A steered wheel's knuckle swings on two short pins, one in each end of a single 16 mm bore. Design the pin; 200 a year.

Take z = 0 at the knuckle's end face, positive away from it. The upright's jaw runs from z 1.3 to 13.3. It holds a dry composite bush of 16 mm bore, whose flange fills the gap and whose barrel ends at z 12.3. An M8 set screw comes in from the knuckle's side at z −17 and must lock the pin both ways. The wheel's 30 mm axle crosses the bore from z −35 inward. The fitted pin may stand out 10 mm beyond the jaw, and the way out is clear for 150 mm.

The worst radial load is 5.0 kN, on the lower pin, in a rut at peak drive. The knuckle turns 34° to one side and 27° to the other, in mud and wet grass, without grease. The pin must come out outward, so that the knuckle can be removed with the jaws in place.

The bush runs dry on the pin in wet mud, so rust would soon wear its lining. I turn the pin from stainless 303, which cuts well, out of bright bar of the head's size.

The shank is 15.97 mm, a sliding fit in knuckle and bush. The load acts about 6.8 mm from the knuckle's face: 5.0 kN × 6.8 mm = 34 N m, or 85 MPa. The bush sees about 28 MPa.

It reaches 32 mm into the knuckle, well past the screw. The screw's tip enters a groove 13 mm across and 8.2 wide at z −17, so it holds the pin both ways and any burr stays below the running surface. The groove lies inside the knuckle, where the bending has fallen to 20 N m at most: 34 N m × 18.1 / 31. On its 13 mm core that is still about 92 MPa, more than at the face, but under half of the 190 MPa that 303 bears before it yields.

The 22 mm head, 4 thick, begins at z 14.3. That leaves 1 mm to the jaw, so the head never rubs, and gives an edge to pull the pin out by.

The part in CadQuery (millimetres):

```python
"""Kingpin."""

import cadquery as cq

KINGPIN_D = 16
KINGPIN_IN = 32
KINGPIN_HEAD = (22, 4)
KINGPIN_GROOVE, KINGPIN_LOCK = (13, 8.2), 17  # for its set screw, so far from the knuckle's end
BLOCK = (40, 50, 100)  # the knuckle: along the wheel's axle, fore and aft, upright
JAW = 12
JAW_GAP = BLOCK[2] + 2.6


def kingpin_profile():
    """z = 0 is the knuckle's end."""
    r, groove, head = KINGPIN_D / 2 - 0.015, KINGPIN_GROOVE[0] / 2, KINGPIN_HEAD[0] / 2
    under, (a, b) = (JAW_GAP - BLOCK[2]) / 2 + JAW + 1, (s * KINGPIN_GROOVE[1] / 2 - KINGPIN_LOCK for s in (-1, 1))
    top = under + KINGPIN_HEAD[1]
    return [(0, -KINGPIN_IN), (r - 1, -KINGPIN_IN), (r, 1 - KINGPIN_IN), (r, a), (groove, a), (groove, b), (r, b), (r, under), (head, under), (head, top - 0.5), (head - 0.5, top), (0, top)]


profile = kingpin_profile()

result = cq.Workplane("XZ").polyline(profile).close().revolve(360, (0, 0, 0), (0, 1, 0))
```
